This piece closes the front of an AC servo motor and carries the whole motor on the machine. Datum: shaft axis and mounting face, z to the rear.

- Machine: pilot 80 j6, at most 3 mm high; four M6 bolts on a 100 mm circle at 45°, heads behind the flange.
- Housing: face at z = 47.5, bore 88 H7, 10 mm deep, its first 2.5 mm a ramp for the O-ring. Eight M4 threads at (±25.5, ±42.5) and (±42.5, ±25.5). A 3 mm dowel stands out 3 mm at (19.5, -43.5).
- Ball bearing 20 x 47 x 14 from z = 14; lip seal 20 x 35 x 7 from z = 3. Between them a shaft circlip, 27 mm across its lugs, sits from z = 12.8; it goes in from the front.
- Customers' hubs reach z = 0 and must run clear.
- The winding begins at z = 57.7.

Bearing loads: 743 N radial, 384 N forward. Motor torque peaks at 13.5 N m. The case may reach 125 °C; joints are IP65. Stay within a 95 mm square. 8,000 a year.

The piece needs a flange, a bearing hub and a spigot in one body, so it is die cast in A380 and turned where it fits.

A neck of 83 mm between the 5.9 mm flange and 6 mm collar leaves room for the M6 heads. The body screws also go in there, and notches in the flange's edge let their hex key through. Four side slides form this waist.

The floor inside the pilot lies at z = 2, clear of the hub. Behind it the wall is 4.5 mm thick, and twelve 2 mm ribs carry the bearing load from the hub outward. The ribs start at z = 3, inside the wall, and their tops are at z = 22. From z = 1 they would stand 1 mm out of the floor: the hub would clear them by only 1 mm instead of 2, and they widen toward the front, so they would lock in the die.

The bearing seat is 46.98 mm, a press fit when cold. Aluminium outgrows the ring by about 0.05 mm from 20 to 125 °C, so a shoulder and a circlip also hold it.

The spigot is 87.93 mm and 9 long. Its groove leaves 1.6 mm for a 2 mm O-ring, 20% squeeze. Screw holes of 4.8 mm let the spigot do the centring.

The model, in CadQuery:

```python
"""Front casting."""

import math
import cadquery as cq

FRAME = 95  # across flats
HALF = FRAME / 2  # from the axis to a flat
BARREL_D = 93  # across the corners between the flats
FLAT, FLAT_LEAN = 62, 2  # width of each flat, and the lean of its flanks in degrees
CORNER_BLEND, EDGE_BLEND = 1.5, 0.5
FRONT_L = 47.5
BODY_SCREW_U, BODY_SCREW_V = 25.5, 42.5  # beside the middle of a flat, and out from the axis
DOWEL_AT = (19.5, -43.5)  # clocks the casting
DOWEL_OUT = 3
REGISTER_D, SPIGOT_L, SPIGOT_PLAY = 88, 9, 0.07  # H7 in both ends of the housing
GLAND_DEPTH, GLAND_W, GLAND_AT = 1.6, 2.8, 3.5  # O-ring groove, and its distance from the joint face
LEAD_IN = 0.5
BODY_CLEAR, DOWEL_CLEAR = 4.8, 3.3  # ISO 273 coarse for the extruded screw channels; the spigot centres, the dowel only clocks
STOCK = 0.6  # on machined faces
FACE_DRAFT, CORE_DRAFT, BOSS_DRAFT, STEEP_DRAFT = 2, 1.3, 2.5, 5
CAST_BLEND, ROOM_BLEND = 1.2, 2
SCREW_SEAT, SEAT_SINK = 8, 0.5  # flat seats for screw heads, sunk into a drafted face
FLANGE, FLANGE_T, FLANGE_CORNER = 90, 5.9, 1.5
PILOT_D, PILOT_H = 80, 2.8  # j6
PILOT_INSIDE, RECESS = 70, 2  # the floor in the pilot lies behind the shaft's shoulder, clear of a hub that is drawn home
BOLT_CIRCLE, BOLT_HOLE, BOLT_SEAT = 100, 7, 13  # for M6 bolts
NOTCH_W, NOTCH_FLARE = 5, 10  # the hex key passes through these to the body screws
NECK_D = 83
PAD_W, PAD_LEAN = 37, 6
COLLAR_T = 6
FRONT_ROOM_D, FRONT_WALL = 76.5, RECESS + 4.5
PAD_ROOM_D, PAD_ROOM_ARC = 81, 46  # the pads are cored out from inside
HUB_D, HUB_L = 56, 34
WELL, WELL_DEPTH = (41, 51), 7.5  # the hub is cored out round the lip seal
RIBS, RIB_T, RIB_FROM, RIB_TOP = 12, 2, RECESS + 1, 22  # they start inside the wall, clear of the pilot's floor
SEAL_X = RECESS + 1
SEAL_STOP_D, SEAL_STOP_T = 31, 2  # the shoulder behind the lip seal
FRONT_BEARING = (20, 47, 14, 28.6)  # 6204 C3: bore, outside, width, inner ring
FRONT_BEARING_X, FRONT_SHOULDER_D = 14, 41
FRONT_SEAT_GRIP = 0.02  # N6: the outer ring is pressed onto its shoulder
SEAL_OD = 35
SEAL_W = 7
BORE_CLIP_GROOVE, BORE_CLIP_SLOT = 49.5, 1.85


def tan(degrees):
    return math.tan(math.radians(degrees))


def polar(r, degrees):
    return r * math.cos(math.radians(degrees)), r * math.sin(math.radians(degrees))


def eightfold(u, v):
    """A point beside the upper flat, mirrored and turned to all four sides."""
    return [(a * p, b * q) for p, q in ((u, v), (v, u)) for a in (1, -1) for b in (1, -1)]


BODY_SCREWS = eightfold(BODY_SCREW_U, BODY_SCREW_V)
MOUNTING_HOLES = [polar(BOLT_CIRCLE / 2, 45 + 90 * k) for k in range(4)]
FRONT_BEARING_END = FRONT_BEARING_X + FRONT_BEARING[2]
FRONT_SEAT = FRONT_BEARING[1] - FRONT_SEAT_GRIP


def turned(points):
    """A body turned about the Z axis from (radius, z) corners; a third number rounds that corner."""
    section = cq.Sketch().face(cq.Wire.makePolygon([cq.Vector(p[0], p[1], 0) for p in points], close=True))
    for r, z, blend in (p for p in points if len(p) == 3):
        section = section.reset().vertices(cq.selectors.NearestToPointSelector((r, z, 0))).fillet(blend)
    return cq.Workplane("XZ").placeSketch(section.reset()).revolve(360, (0, 0, 0), (0, 1, 0))


def around(body, count=4, start=0):
    """Copies of a body, spaced evenly about the Z axis."""
    ring = body.rotate((0, 0, 0), (0, 0, 1), start)
    for k in range(1, count):
        ring = ring.union(body.rotate((0, 0, 0), (0, 0, 1), start + 360 * k / count))
    return ring


def bar(width, top, lean):
    """Corners of a bar from the axis up to top, of that width there, with leaning flanks."""
    root = width / 2 + top * tan(lean)
    return [(root, 0), (width / 2, top), (-width / 2, top), (-root, 0)]


def four_flats(d, corners, height):
    """A cylinder with a bar out to each of the four sides."""
    bars = around(cq.Workplane("XY").polyline(corners).close().extrude(height))
    return cq.Workplane("XY").circle(d / 2).extrude(height).union(bars)


def arc_slot(inner, outer, start, stop, blend, inset=0):
    """A slot along an arc, with its whole outline drawn in by inset."""
    inner, outer, middle = inner + inset, outer - inset, (start + stop) / 2
    trim_in, trim_out = (math.degrees(math.asin(inset / r)) for r in (inner, outer))
    outline = (
        cq.Workplane("XY")
        .moveTo(*polar(inner, start + trim_in))
        .lineTo(*polar(outer, start + trim_out))
        .threePointArc(polar(outer, middle), polar(outer, stop - trim_out))
        .lineTo(*polar(inner, stop - trim_in))
        .threePointArc(polar(inner, middle), polar(inner, start + trim_in))
        .close()
    )
    return cq.Sketch().face(outline.val()).reset().vertices().fillet(blend - inset).reset()


def blind_hole(d, depth):
    return turned([(0, 0), (d / 2, 0), (d / 2, -depth), (0, -depth - d / 2 * tan(20))])


def frame_body(height):
    """Four flats on a circle: the outline that the housing shares."""
    def reach(edge):
        return max(abs(edge.Center().x), abs(edge.Center().y))

    return (
        four_flats(BARREL_D, bar(FLAT, HALF, FLAT_LEAN), height)
        .edges("|Z").filter(lambda e: reach(e) > HALF - 5).fillet(EDGE_BLEND)
        .edges("|Z").filter(lambda e: reach(e) < HALF - 5).fillet(CORNER_BLEND)
    )


def screw_seats(z, height):
    """Flat seats of the body screws, each open toward the slide that forms it."""
    return around(
        cq.Workplane("XY", origin=(0, 0, z))
        .pushPoints([(BODY_SCREW_U, BODY_SCREW_V + SCREW_SEAT), (-BODY_SCREW_U, BODY_SCREW_V + SCREW_SEAT)])
        .slot2D(3 * SCREW_SEAT, SCREW_SEAT, 90)
        .extrude(height)
    )


def spigot_as_cast(d, high, way, face):
    """A spigot of that finished size, which stands from z = face toward way (1 or -1)."""
    tip = d / 2 + STOCK
    root, foot = tip + high * tan(BOSS_DRAFT), face + way * STOCK
    return turned([(0, face), (root + CAST_BLEND, face), (root + CAST_BLEND, foot), (root, foot, CAST_BLEND), (tip, foot + way * high), (0, foot + way * high)])


def spigot_cut(way, face):
    """What the lathe takes off a joint face and its spigot, with the O-ring's groove."""
    r, root = (REGISTER_D - SPIGOT_PLAY) / 2, REGISTER_D / 2 - GLAND_DEPTH
    outline = [(FRAME, 0), (r, 0), (r, GLAND_AT), (root, GLAND_AT), (root, GLAND_AT + GLAND_W), (r, GLAND_AT + GLAND_W),
               (r, SPIGOT_L - LEAD_IN), (r - LEAD_IN, SPIGOT_L), (0, SPIGOT_L), (0, SPIGOT_L + 2), (FRAME, SPIGOT_L + 2)]
    return turned([(x, face + way * z) for x, z in outline])


def front_as_cast():
    neck, collar = NECK_D / 2, FRONT_L - COLLAR_T
    flange_root, collar_root, fall = FLANGE_T + SEAT_SINK, collar - SEAT_SINK, (FRAME - neck) * tan(FACE_DRAFT)
    nose, end = -PILOT_H - STOCK, FRONT_L + SPIGOT_L + STOCK
    seat, shoulder, stop = (FRONT_BEARING[1] - STOCK) / 2, FRONT_BEARING_X + STOCK, SEAL_X + SEAL_W
    seal, stop_r = (SEAL_OD - STOCK) / 2, (SEAL_STOP_D - STOCK) / 2
    well_in, well_out, lean = WELL[0] / 2, WELL[1] / 2, WELL_DEPTH * tan(STEEP_DRAFT)
    notch = (
        cq.Workplane("XY", origin=(0, 0, -STOCK))
        .polyline([(x, BODY_SCREW_V + NOTCH_W - y) for x, y in bar(NOTCH_W - 0.8, 1.5 * NOTCH_W, NOTCH_FLARE)])
        .close()
        .extrude(STOCK + FRONT_L / 2)
        .edges("|Z").edges("<Y").fillet(NOTCH_W / 2 - 0.1)
    )
    notches = around(notch.translate((BODY_SCREW_U, 0, 0)).union(notch.translate((-BODY_SCREW_U, 0, 0))))
    rib = (
        cq.Workplane("YZ", origin=(HUB_D / 2 - 1, 0, 0))
        .polyline([(y, RIB_FROM + z) for y, z in bar(RIB_T, RIB_TOP - RIB_FROM, BOSS_DRAFT)])
        .close()
        .extrude((PAD_ROOM_D - HUB_D) / 2 + 1)
    )
    casting = (
        cq.Workplane("XY", origin=(0, 0, -STOCK))
        .rect(FLANGE, FLANGE)
        .extrude(STOCK + FRONT_L / 2)
        .edges("|Z").chamfer(FLANGE_CORNER)
        .cut(notches)
        .union(frame_body(FRONT_L / 2 + STOCK).translate((0, 0, FRONT_L / 2)))
        .cut(turned([(neck, flange_root, CAST_BLEND), (FRAME, flange_root - fall), (FRAME, collar_root + fall), (neck, collar_root, CAST_BLEND)]))
        .cut(screw_seats(collar - 2, 2))
    )
    # flat seats for the mounting bolts
    bolt_seat = (
        cq.Workplane("XY", origin=(0, 0, FLANGE_T))
        .center(*polar(BOLT_CIRCLE / 2 + BOLT_SEAT / math.sqrt(2), 45))
        .rect(2 * BOLT_SEAT, 2 * BOLT_SEAT)
        .extrude(2)
        .edges("|Z").fillet(BOLT_SEAT / 2)
    )
    pads = (
        four_flats(NECK_D, bar(PAD_W, FLANGE / 2, PAD_LEAN), collar + (COLLAR_T - FLANGE_T) / 2)
        .edges("|Z").fillet(CAST_BLEND)
        .translate((0, 0, FLANGE_T / 2))
    )
    casting = (
        casting.cut(around(bolt_seat))
        .union(pads)
        .union(spigot_as_cast(REGISTER_D, SPIGOT_L, 1, FRONT_L))
        .union(spigot_as_cast(PILOT_D, PILOT_H, -1, 0))
    )
    # the recess and the well in the pilot, the stepped bore of the hub, and the room round the hub
    casting = casting.cut(
        turned([(0, nose), (PILOT_INSIDE / 2, nose), (PILOT_INSIDE / 2 - 0.5, RECESS, CAST_BLEND), (well_out, RECESS, CAST_BLEND),
                (well_out - lean, RECESS + WELL_DEPTH, CAST_BLEND), (well_in + lean, RECESS + WELL_DEPTH, CAST_BLEND), (well_in, RECESS, CAST_BLEND),
                (seal, RECESS), (seal - 0.5, stop - STOCK), (stop_r - 0.3, stop - STOCK),
                (stop_r, stop + SEAL_STOP_T), (FRONT_SHOULDER_D / 2 - 0.3, stop + SEAL_STOP_T, CAST_BLEND), (FRONT_SHOULDER_D / 2, shoulder),
                (seat - (HUB_L - shoulder) * tan(BOSS_DRAFT), shoulder), (seat, HUB_L), (HUB_D / 2, HUB_L, CAST_BLEND),
                (HUB_D / 2 + (HUB_L - FRONT_WALL) * tan(FACE_DRAFT), FRONT_WALL, ROOM_BLEND),
                (FRONT_ROOM_D / 2 - (end - FRONT_WALL) * tan(CORE_DRAFT), FRONT_WALL, ROOM_BLEND), (FRONT_ROOM_D / 2, end), (0, end)])
    )
    slot = (HUB_D / 2 + ROOM_BLEND, PAD_ROOM_D / 2, -PAD_ROOM_ARC / 2, PAD_ROOM_ARC / 2, 1.5 * ROOM_BLEND)
    pad_room = (
        cq.Workplane("XY", origin=(0, 0, FRONT_WALL))
        .placeSketch(
            arc_slot(*slot, inset=(end - FRONT_WALL) * tan(CORE_DRAFT)),
            arc_slot(*slot).moved(cq.Location(cq.Vector(0, 0, end - FRONT_WALL))),
        )
        .loft(ruled=True)
    )
    return casting.cut(around(pad_room)).union(around(rib, RIBS, 180 / RIBS))


def make_front_casting():
    pilot, seal, stop, seat = PILOT_D / 2, SEAL_OD / 2, SEAL_X + SEAL_W, FRONT_SEAT / 2
    groove, groove_end = BORE_CLIP_GROOVE / 2, FRONT_BEARING_END + BORE_CLIP_SLOT
    casting = (
        front_as_cast()
        .cut(spigot_cut(1, FRONT_L))
        .cut(turned([(FRAME, 0), (pilot, 0), (pilot, LEAD_IN - PILOT_H), (pilot - LEAD_IN, -PILOT_H), (0, -PILOT_H), (0, -PILOT_H - 2), (FRAME, -PILOT_H - 2)]))
    )
    # seats of lip seal, bearing and circlip
    casting = casting.cut(
        turned([(0, RECESS), (seal + LEAD_IN, RECESS), (seal, RECESS + 2 * LEAD_IN), (seal, stop), (SEAL_STOP_D / 2, stop), (SEAL_STOP_D / 2, FRONT_BEARING_X), (seat, FRONT_BEARING_X),
                (seat, FRONT_BEARING_END), (groove, FRONT_BEARING_END), (groove, groove_end), (seat, groove_end), (seat, HUB_L - LEAD_IN), (seat + LEAD_IN, HUB_L),
                (0, HUB_L)])
    )
    mounting_holes = (
        cq.Workplane("XY", origin=(0, 0, -FLANGE_T - 1))
        .pushPoints(MOUNTING_HOLES)
        .circle(BOLT_HOLE / 2)
        .extrude(2 * FLANGE_T + 2)
    )
    screw_holes = (
        cq.Workplane("XY", origin=(0, 0, FRONT_L - COLLAR_T - 1))
        .pushPoints(BODY_SCREWS)
        .circle(BODY_CLEAR / 2)
        .extrude(2 * COLLAR_T + 2)
    )
    dowel_hole = blind_hole(DOWEL_CLEAR, DOWEL_OUT + LEAD_IN).translate((*DOWEL_AT, FRONT_L))
    return casting.cut(mounting_holes).cut(screw_holes).cut(dowel_hole)


result = make_front_casting()
```
